Eight upright 1 mm pins in a toy truck's gearbox need their tops, 20.4 mm above the ground, shut in, and their gears kept down. On each side, measured out from the centre line and back from mid-length, a worm pin that stands 14 mm free is at 5, 18.7 and must be guided, while pins at 5, 13.9, at 5, 9.1 and at 3.18, 4.10 are already held firmly by the carrier; the first three bear wheels whose tops lie 15.2, 16.9 and 18.6 up, and the worm lifts with 1.2 N. The cover rests on the carrier 19.2 up, over pegs of 1.46 at 8, 5.2 and two 1.7 screws on the centre line at 0.6 and 16.3; it also holds down an axle bracket 12.8 up at 21.7 to 27 back, clears motor pinions at 6.54, 2.60, and keeps loose leads out. Yearly need: 200,000.

The danger here is too many close fits between two mouldings. Only the left peg gets a round hole, of 1.55. The right one enters a slot 2 long and 1.55 wide that points at the left, so it stops the cover turning but lets the 16 mm between the pegs vary.

The same thinking sets the pin holes. The long worm pins need guiding and get 1.05. The other six are held already, so theirs are 1.2 and only shut them in. All are blind, with countersunk mouths to catch the pins.

The piece is a 1.2 mm ABS plate, injection moulded and parted at its underside. Pads reach down to 0.15 above each wheel and take the worm's lift; they are open on one side, where the next wheel passes. A rear wall reaches down to the axle bracket and keeps it from rising, and walls at the front and sides keep the leads off the pinions.

The model, in CadQuery:

```python
"""Gear cover. Takes the pins' upper ends, keeps the gears and the axle bracket down, and walls the leads off from the pinions"""

from math import cos, radians, sin
import cadquery as cq

WALL = 1.2
RIB = 1.0
SIDES = (1, -1)  # left, right
CLEAR_D = 2.0
BOSS_D = 3.5
PEG_PLAY = 0.05
SPROCKET = (23, 8.5)
END_PLAY = 0.15
STEP_Z = 11.6
MODULE = 0.3
PINION_Z = 10
IDLER_Z = 14
WHEEL_Z = 22
SHIFT = 0.25
WORM_MODULE = 0.4
WORM_WHEEL_Z = 12
WORM_PITCH_D = 3.6
FACE = 1.1
LEVEL = 1.7
LOW_WHEEL_Z = 14.1
ROW_X, IDLER_SWING, MOTOR_SWING = 5, 20, 24
PIN_BORE = 1.05
PIN_TOP = 20.4
PIN_LEAD = 0.3
HUB_D = 3
STAGE = MODULE * (PINION_Z + WHEEL_Z) / 2
WORM_Y = SPROCKET[0] - WORM_PITCH_D / 2 - WORM_MODULE * (WORM_WHEEL_Z / 2 + SHIFT)
SECOND_Y, FIRST_Y = WORM_Y - STAGE, WORM_Y - 2 * STAGE
IDLER_GAP, MOTOR_GAP = MODULE * ((IDLER_Z + WHEEL_Z) / 2 - SHIFT), MODULE * ((IDLER_Z + PINION_Z) / 2 + SHIFT)
IDLER_XY = (ROW_X - IDLER_GAP * sin(radians(IDLER_SWING)), FIRST_Y - IDLER_GAP * cos(radians(IDLER_SWING)))
MOTOR_XY = (IDLER_XY[0] + MOTOR_GAP * cos(radians(MOTOR_SWING)), IDLER_XY[1] - MOTOR_GAP * sin(radians(MOTOR_SWING)))
HOUSING_R = 3.95
HOUSING_TOP = 17.1
CARRIER_HALF = 10.5
COVER_Z = 19.2
LOCATOR_D = 1.5
COVER_PEG = (8, 5.2)
PEG_SLOT_L, PIN_ROOM_D = 2, 1.2  # in the gear cover: the right peg's slot, and the holes over the six pins that the carrier places
PINION_ROOM_D = 2.7
COVER_SCREWS = [(0, 0.6), (0, WORM_Y - STAGE / 2)]
BRIDGE_Y = (21.7, 27)


def plan(z, x0, x1, y0, y1):
    """A level rectangle."""
    return cq.Workplane("XY", origin=((x0 + x1) / 2, (y0 + y1) / 2, z)).rect(abs(x1 - x0), abs(y1 - y0))


def discs(z, centres, d):
    """Circles, level at a height."""
    return cq.Workplane("XY", origin=(0, 0, z)).pushPoints(centres).circle(d / 2)


def both(x, y):
    return [(s * x, y) for s in SIDES]


front, rear, half = MOTOR_XY[1] - HOUSING_R, BRIDGE_Y[1] - 0.6, CARRIER_HALF
p = plan(COVER_Z, -half, half, front, rear).extrude(WALL).edges("|Z").fillet(1)
for s in SIDES:
    p = p.union(plan(COVER_Z, s * (half - RIB), s * half, front + 1, rear - 1).extrude(HOUSING_TOP + 0.1 - COVER_Z))
    p = p.union(
        plan(COVER_Z, s * BOSS_D / 2, s * (half - RIB + 0.3), front + 0.1, front + 0.1 + RIB)
        .extrude(HOUSING_TOP + 0.1 - COVER_Z)
    )
p = p.union(
    plan(COVER_Z, -half + 0.5, half - 0.5, rear - WALL - 0.2, rear - 0.1)
    .extrude(STEP_Z + WALL - COVER_Z, taper=0.6)
)
for y, level in ((WORM_Y, 0), (SECOND_Y, 1), (FIRST_Y, 2)):
    pad, mouth = LOW_WHEEL_Z + level * LEVEL + FACE + END_PLAY, PIN_BORE / 2 + PIN_LEAD + 0.06
    for x, _ in both(ROW_X, y):  # thrust pads, open toward the next wheel
        p = p.union(
            plan(COVER_Z, x - mouth - WALL, x + mouth + WALL, y - 0.9, y + mouth + WALL)
            .extrude(pad - COVER_Z, taper=0.6)
        )
        p = p.cut(plan(pad, x - mouth, x + mouth, y - 2, y + mouth).extrude(COVER_Z - pad, taper=0.6))

# blind, countersunk holes: they guide the worms' long pins, and only shut in the carrier's
worm_pins, carrier_pins = both(ROW_X, WORM_Y), both(*IDLER_XY) + both(ROW_X, FIRST_Y) + both(ROW_X, SECOND_Y)
pins = worm_pins + carrier_pins
p = p.union(discs(COVER_Z + WALL, pins, HUB_D - 0.1).extrude(RIB))
for centres, d in ((worm_pins, PIN_BORE), (carrier_pins, PIN_ROOM_D)):
    p = p.cut(discs(COVER_Z, centres, d).extrude(PIN_TOP + 0.1 - COVER_Z))
p = p.cut(discs(COVER_Z, pins, PIN_BORE + 2 * PIN_LEAD).extrude(PIN_LEAD + 0.1, taper=45))

# the left peg places the cover; the right one, in a slot that points at the left, only keeps it from turning
left_peg, right_peg = both(*COVER_PEG)
p = p.cut(discs(COVER_Z, [left_peg], LOCATOR_D + PEG_PLAY).extrude(WALL))
p = p.cut(
    cq.Workplane("XY", origin=(*right_peg, COVER_Z))
    .slot2D(PEG_SLOT_L, LOCATOR_D + PEG_PLAY)
    .extrude(WALL)
)
p = p.cut(discs(COVER_Z, both(*MOTOR_XY), PINION_ROOM_D).extrude(WALL))
p = p.cut(discs(COVER_Z, COVER_SCREWS, CLEAR_D).extrude(WALL))

result = p
```
